- Removable cover over the mains supplies, fuses and a grease nipple of a benchtop machine.
- Datum, mm: y from the rear wall, z from the bench.
- It fills an opening in a 3 mm thick aluminium side wall, y 40–540, z 54–266, corner radius 8, and must lie flush with it outside.
- That wall is bent across the opening, on a line from (y,z) 0,251 to 682,104: upright below, leaning inward by 9.8° above, outside radius 15.
- Six lugs with M4 threads touch the wall's inner face: at y 70, 290 and 470, each 8 inside the lower and the upper edge.
- Live parts at up to 240 V lie behind, so the cover must be earthed through its fixings and come off only with a tool.
- Hands and wet cloths touch the outside; no screw head may stand out.
- 30 a year.

The hatch continues a bent wall, so it is made the same way: 3 mm 5052 sheet, laser cut and creased by 9.8°. With the lugs behind the wall's inner face, equal thickness brings it flush.

It stands 0.5 mm clear all round, which makes it 499 × 211 mm with corners of 7.5 mm radius. The upper and lower faces point in different directions, so the hatch is drawn off midway between them, about 5° from square to each. The model's edges run that way too, but the laser cuts the flat sheet and leaves them square to each face. That takes 3 mm × tan 4.9° = 0.26 mm off the inner side of the upper and lower edges, so the hatch still comes straight out without jamming at the fold.

Six M4 countersunk screws hold it, three on each face, and their heads sink level with the surface. It weighs 499 × 211 × 3 mm³ × 2.68 g/cm³ = 0.85 kg, which one hand can hold while the other turns the last screw.

The sheet is powder coated, and the coating insulates. The countersinks are therefore masked, so that the bare metal touches the screws and earths the hatch through the lugs.

The model, in CadQuery:

```python
"""Service hatch. Opens on the mains supplies with their plugs, fuses and screws, and on a grease nipple. x counts from the machine's middle, y from the rear wall, z from the bench"""

import math
import cadquery as cq

CLEAR = {2.5: 2.9, 3: 3.4, 4: 4.5, 5: 5.5, 6: 6.6, 8: 9}
SUNK_HEAD = {3: (6.72, 2), 4: (8.96, 2.5), 5: (11.2, 3)}  # ISO 10642: head, key
WIDTH, WALL = 533, 3
SHOULDER_Z = 251
NOSE_Y, NOSE_Z = 682, 104
CREASE_ANGLE, CREASE_R = 9.8, 15
HATCH_Y0, HATCH_Y1, HATCH_Z0, HATCH_Z1, HATCH_GAP = 40, 540, 54, 266, 0.5  # service hatch in the right side, across its crease
HATCH_LUG_Y = (70, 290, 470)
HATCH_EDGE = 8

CREASE = cq.Plane((0, 0, SHOULDER_Z), (1, 0, 0), (0, -NOSE_Y, SHOULDER_Z - NOSE_Z))  # square to the line on which the sides fold
FOLD = math.radians(CREASE_ANGLE)
HATCH_WAY = cq.Vector(math.cos(FOLD / 2), 0, math.sin(FOLD / 2))  # the hatch comes out midway between its two faces


def lean(y, z):
    """How far the side stands in from the full width."""
    return max(CREASE.toLocalCoords(cq.Vector(0, y, z)).y, 0) * math.tan(FOLD)


def oblong(u0, u1, v0, v1):
    return [(u0, v0), (u1, v0), (u1, v1), (u0, v1)]


def make_right_side():
    """The folded sheet of the right side."""
    bend_x, bend_y = WIDTH / 2 - CREASE_R, -CREASE_R * math.tan(FOLD / 2)
    inner_r = CREASE_R - WALL
    top_x, top_y = WIDTH / 2 - 250 * math.tan(FOLD), 250
    return (
        cq.Workplane(CREASE)
        .moveTo(WIDTH / 2, -300)
        .lineTo(WIDTH / 2, bend_y)
        .tangentArcPoint((bend_x + CREASE_R * math.cos(FOLD), bend_y + CREASE_R * math.sin(FOLD)), relative=False)
        .lineTo(top_x, top_y)
        .lineTo(top_x - WALL * math.cos(FOLD), top_y - WALL * math.sin(FOLD))
        .lineTo(bend_x + inner_r * math.cos(FOLD), bend_y + inner_r * math.sin(FOLD))
        .tangentArcPoint((WIDTH / 2 - WALL, bend_y), relative=False)
        .lineTo(WIDTH / 2 - WALL, -300)
        .close()
        .extrude(2 * NOSE_Y, both=True)
    )


def hatch_opening(gap):
    corners = oblong(HATCH_Y0 + gap, HATCH_Y1 - gap, HATCH_Z0 + gap, HATCH_Z1 - gap)
    points = [cq.Vector(WIDTH / 2, y, z + lean(y, z) * HATCH_WAY.z) for y, z in corners]
    face = cq.Face.makeFromWires(cq.Wire.makePolygon(points, close=True))
    face = face.fillet2D(8 - gap, face.Vertices())
    return cq.Solid.extrudeLinear(face.translate(HATCH_WAY * -40), HATCH_WAY * 80)


hatch = make_right_side().intersect(cq.Workplane(obj=hatch_opening(HATCH_GAP)))

# countersunk holes below the crease
hatch = (
    hatch.copyWorkplane(cq.Workplane("YZ", origin=(WIDTH / 2, 0, 0)))
    .pushPoints([(y, HATCH_Z0 + HATCH_EDGE) for y in HATCH_LUG_Y])
    .cskHole(CLEAR[4], SUNK_HEAD[4][0], 90)
)

# countersunk holes above the crease, square to the leaning face
outward = CREASE.xDir * math.cos(FOLD) + CREASE.yDir * math.sin(FOLD)
for y in HATCH_LUG_Y:
    z = HATCH_Z1 - HATCH_EDGE
    spot = cq.Plane((WIDTH / 2 - lean(y, z), y, z), CREASE.zDir, outward)
    hatch = (
        hatch.copyWorkplane(cq.Workplane(spot))
        .pushPoints([(0, 0)])
        .cskHole(CLEAR[4], SUNK_HEAD[4][0], 90)
    )

result = hatch
```
